- Solid tyre for the four rear wheels of a pavement robot; 400 a year.
- The axles stand 95 mm above the ground.
- Rim: 152 mm across. Datum is the wheel's mid-plane, outboard positive. A fixed flange, 164 mm across, ends at −15 mm. A removable clamp ring, also 164 mm across, closes the other side at +22 mm.
- The wheel's arm begins at −32 mm. On the two middle wheels, screw heads beside the tyre stand 2.75 mm proud of it.
- Carries about 170 N in normal running, and up to 667 N on a kerb's edge.
- Drives with up to 11 N m, and must not creep round the rim.
- Scrubs sideways whenever the robot turns on the spot.
- Wet and dry paving, grit, frost.
- A dealer must be able to replace it.

Scrubbing and kerb edges ask for a tough, elastic rubber, and replacement rules out bonding it to the rim. I use natural rubber, compression moulded: at 400 a year one simple mould is enough. Kept stretched outdoors, natural rubber cracks in ozone, so the compound needs antiozonant and wax, as car tyres have.

Two things grip the rim. The bore is moulded at 147 mm and stretched 3.4% onto the 152 mm rim. The foot is moulded 38 mm wide and is squeezed into the 37 mm between flange and ring. Stretching narrows it by about 0.6 mm first, so only about 0.4 mm of squeeze is left, and moulding tolerance can use that up. Whether the grip holds 11 N m in the wet is to be tested, on a tyre with the narrowest foot that the tolerance allows.

The tread is moulded at 190 mm. Stretching lifts the axle about 2 mm above the 95 mm asked, before the load flattens the rubber. The tread is 46 mm wide, which leaves 9 mm to the arm and 6 mm to the screw heads on it. On the inboard side the tyre is relieved to 165 mm, so that it reaches over the flange and keeps metal off the kerb.

The tread is smooth, and its shoulders have a 12 mm radius: a square edge would catch and tear as the wheel slides sideways.

The part in CadQuery (millimetres):

```python
"""Road tyre. A smooth tread with round shoulders."""

import cadquery as cq

ROAD_TYRE_D = 190
TYRE_W = 48
RIM_FLANGE_D = 164
RIM_FLANGE_Z = -15
TYRE_BORE, TYRE_SHOULDER_R = 147, 12  # it is stretched onto the rim

rim_seat = (
    cq.Workplane("XY", origin=(0, 0, RIM_FLANGE_Z))
    .circle((RIM_FLANGE_D + 1) / 2)
    .extrude(-TYRE_W)
)

tyre = (
    cq.Workplane("XY")
    .cylinder(TYRE_W - 2, ROAD_TYRE_D / 2)
    .edges("%CIRCLE")
    .fillet(TYRE_SHOULDER_R)
    .faces(">Z")
    .workplane(origin=(0, 0, 0))
    .hole(TYRE_BORE)
    .cut(rim_seat)
)

result = tyre
```
